The inner tube of a suitcase's tow pole slides in a middle tube and is locked to it by a sprung pin. This part sits at the inner tube's foot and holds the lock. Datum: tube axis and foot, z up, x toward the lock holes.

- Inner tube: 19 × 11 mm outside, 17 × 9 mm inside. Middle tube: 21.5 × 13.5 mm inside.
- A 3 mm cross pin goes through the inner tube along y, at x = 1.1, z = 5.
- Cam: 3 mm thick, from x = -2.7 to 4.9, and from z = -24 to 22. Above z = 14 it reaches x = -6.7 and has a 5.6 mm round boss on the axis. It moves 6 mm down.
- Lock pin: body 6 × 6 mm at z = -13, from x = -2.2 to 10.7, drawn back 3.8 mm. Its spring, 4.4 mm across, needs 7.2 mm behind it.
- Another housing touches it at z = -24.
- 200 N pull or push, dry running, 30,000 a year.

It has to slide, hold a mechanism and carry 200 N, so I mould it in acetal, which runs dry on aluminium.

The upper 22 mm plugs the inner tube with 0.05 mm to spare on each side. The lower 24 mm is wider, 21.2 × 13.2 mm, and slides in the middle tube with 0.15 mm on each side. The step between them takes a push straight from the tube's end. A pull goes through the cross pin, which bears on the plastic with about 12 MPa.

Three slides form the inside: the cam's way from above and from below, and the pin's pocket from the side. The pocket is 6.3 mm square and closed at the back, where the spring rests.

A solid block would sink as it cools. So there is a 2 mm web with ribs, and full-size bearing plates, 2.5 mm thick, only at the top and bottom of the sliding part.

CAD program (CadQuery, mm):

```python
"""Upper lock housing. Plugs the foot of the inner tube and slides in the middle tube."""

from math import radians, tan
import cadquery as cq

INNER = (19, 11, 1)
MIDDLE = (23.5, 15.5, 1)
PLUG, LOCK_BODY = 22, 24  # a lock housing above and below its tube's foot
STROKE = 6
PIN_Z = -13
PIN_SIDE = 6
PIN_BACK = -2.2
CAM_BACK = -2.7
CAM_FRONT = 4.9
CAM_T = 3
CAM_HEAD = 14
CROSS_X, CROSS_Z, CROSS_D = 1.1, 5, 3
SPRING_D, CAM_SPRING_X = 4.4, -5.2
PIN_SPRING = 7.2
RETURN_SPRING = 12


def block(plane, origin, width, height, length, draft):
    """A rib or pocket: the rectangle holds at its origin, and grows by its draft along its length."""
    grow = 2 * abs(length) * tan(radians(draft))
    return (
        cq.Workplane(plane, origin=origin)
        .rect(width, height)
        .workplane(offset=length)
        .rect(width + grow, height + grow)
        .loft(ruled=True)
    )


def lock_rooms(shift):
    """What the three slides leave in a housing: the cam's way above and below the pin, and the pin's pocket."""
    half, pocket = CAM_T / 2 + 0.15, PIN_SIDE / 2 + 0.15
    channel_x = shift + (CAM_BACK - 1 + CAM_FRONT) / 2
    channel = (CAM_FRONT - CAM_BACK + 1.3, 2 * half)
    upper = block("XY", (channel_x, 0, PIN_Z + pocket), *channel, PLUG - PIN_Z - pocket, 0.52)
    for x, z, d in ((0, CAM_HEAD - STROKE - 0.4, 6), (CAM_SPRING_X, CAM_HEAD - RETURN_SPRING, SPRING_D + 0.4)):
        grow = (PLUG - z) * tan(radians(0.52))
        upper = upper.union(
            cq.Workplane(obj=cq.Solid.makeCone(d / 2, d / 2 + grow, PLUG - z, cq.Vector(shift + x, 0, z)))
        )
    lower = block("XY", (channel_x, 0, PIN_Z - pocket), *channel, -LOCK_BODY - PIN_Z + pocket, 0.52)
    across = block("YZ", (shift + PIN_BACK - PIN_SPRING, 0, PIN_Z), 2 * pocket, 2 * pocket, 22, 0.52)
    return [upper, lower, across]


size = INNER
around = MIDDLE
shift = 0

w, d = size[0] / 2 - size[2] - 0.05, size[1] / 2 - size[2] - 0.05
wide, deep = around[0] / 2 - around[2] - 0.15, around[1] / 2 - around[2] - 0.15
ribs = [(-wide, wide, -LOCK_BODY, 0, 1), (-w, w, -1, PLUG, 1),  # web
        (-wide, wide, -2.5, 0, deep), (-wide, wide, -LOCK_BODY, 2.5 - LOCK_BODY, deep),  # bearing plates
        (shift - 10.5, wide, PIN_Z - 5, PIN_Z + 5, 4.9), (shift - 5.6, shift + 7.4, -LOCK_BODY, 0, 3.4),  # round pin and cam
        (max(-w, shift - 9.3), shift + 7.6, -1, PLUG, 4.45), (-w, w, PLUG - 2.5, PLUG, d), (-w, w, -1, 1.5, d),
        (shift + CROSS_X - 3.3, shift + CROSS_X + 3.3, -1, CROSS_Z + 3.5, d)]
ribs += [(shift + x, shift + x + 1.8, -LOCK_BODY, 0, deep - 0.3) for x in (-5.6, 5.6)]  # against the pole's bending

housing = cq.Workplane("XY")
for x0, x1, z0, z1, y in ribs:
    housing = housing.union(block("XZ", ((x0 + x1) / 2, 0, (z0 + z1) / 2), x1 - x0, z1 - z0, -y, -0.6))
housing = housing.mirror("XZ", union=True)

envelope = cq.Workplane("XY")
for half_w, half_d, height in ((w, d, PLUG), (wide, deep, -LOCK_BODY)):
    envelope = envelope.union(
        cq.Workplane("XY").rect(2 * half_w + 0.1, 2 * half_d).extrude(height).edges("|Z").fillet(2)
    )
housing = housing.intersect(envelope)

for room in lock_rooms(shift):
    housing = housing.cut(room)
cross_hole = cq.Workplane("XZ", origin=(shift + CROSS_X, 0, CROSS_Z)).circle(CROSS_D / 2).extrude(d, both=True)
housing = housing.cut(cross_hole)

result = housing
```
